- First gear on a small brushed motor, in the gearboxes of a robot's wheels and sweeping brushes.
- Shaft: steel, 2 mm, knurled. The pinion must hold on it by itself.
- Mating gear: acetal, module 0.5, 46 teeth, 20° pressure angle, profile shift -0.3, centre distance 14.25 mm. Ratio wanted: 46:11.
- Datum: motor face. The mating teeth lie from 2.3 to 6.8 mm; the gearbox floor ends at 1.8 mm; a magnet on some shafts starts at 7.4 mm.
- Torque about 5 mN m running and 18 mN m at peak, up to 8,500 rpm.
- Must run quietly and without added oil.
- 600,000 a year.

At 600,000 a year a moulded pinion beats a cut one, and the load allows plastic: 18 mN m on a 2.75 mm pitch radius is 6.5 N, or roughly 10 MPa at the tooth root. Nylon 6 is chosen because the mating gear is acetal; the unlike pair runs more quietly and wears less than acetal on acetal.

Eleven teeth would be undercut at standard proportions, so the profile is shifted by +0.3, which matches the gear's -0.3 and keeps the centre distance at 14.25 mm. The teeth are thinned by 0.04 mm for backlash.

The pinion runs from 2.0 to 7.0 mm. That covers the gear's whole width and leaves 0.2 mm to the floor and 0.4 mm to the magnet. The bore is 1.92 mm, pressed over the knurl, with 1.3 mm of nylon left between bore and tooth root.

The part in CadQuery (millimetres):

```python
"""Pinion."""

import math
import cadquery as cq

THIN = 1.8
KNURLED = 0.08
STAGES = (0.5, 11, 46), (0.6, 13, 46), (0.7, 12, 42)
SHIFT, BACKLASH = 0.3, 0.16  # of the module
LAYER_A = (2.3, 6.8)
CASE_H = 13.6
MOTOR_SHAFT = 2


def polar(r, angle):
    return r * math.cos(math.radians(angle)), r * math.sin(math.radians(angle))


def teeth(module, count, shift, first=0):
    """Involute spur teeth of 20 degrees; the first one points at the given angle."""
    pitch, angle = module * count / 2, math.radians(20)
    base, tip, root = pitch * math.cos(angle), pitch + module * (1 + shift), pitch - module * (1.25 - shift)
    involute = lambda r: math.tan(math.acos(min(base / r, 1))) - math.acos(min(base / r, 1))
    half = lambda r: math.degrees((math.pi / 2 + 2 * shift * math.tan(angle) - BACKLASH / 2) / count + involute(pitch) - involute(r))
    radii = (base, base + 0.4 * (tip - base), tip)
    outline = cq.Workplane("XY").moveTo(*polar(root, first - half(base)))
    for k in range(count):
        middle = first + 360 * k / count
        rise, fall = ([polar(r, middle + way * half(r)) for r in radii] for way in (-1, 1))
        outline = (
            outline.lineTo(*rise[0])
            .threePointArc(rise[1], rise[2])
            .lineTo(*fall[2])
            .threePointArc(fall[1], fall[0])
            .lineTo(*polar(root, middle + half(base)))
            .lineTo(*polar(root, middle + 360 / count - half(base)))
        )
    return outline.close()


shaft = MOTOR_SHAFT

module, count, _ = STAGES[0]
pinion = (
    teeth(module, count, SHIFT, 180)
    .extrude(LAYER_A[1] - THIN)
    .translate((0, 0, THIN + 0.2))
    .cut(cq.Workplane("XY").circle((shaft - KNURLED) / 2).extrude(CASE_H))
)

result = pinion
```
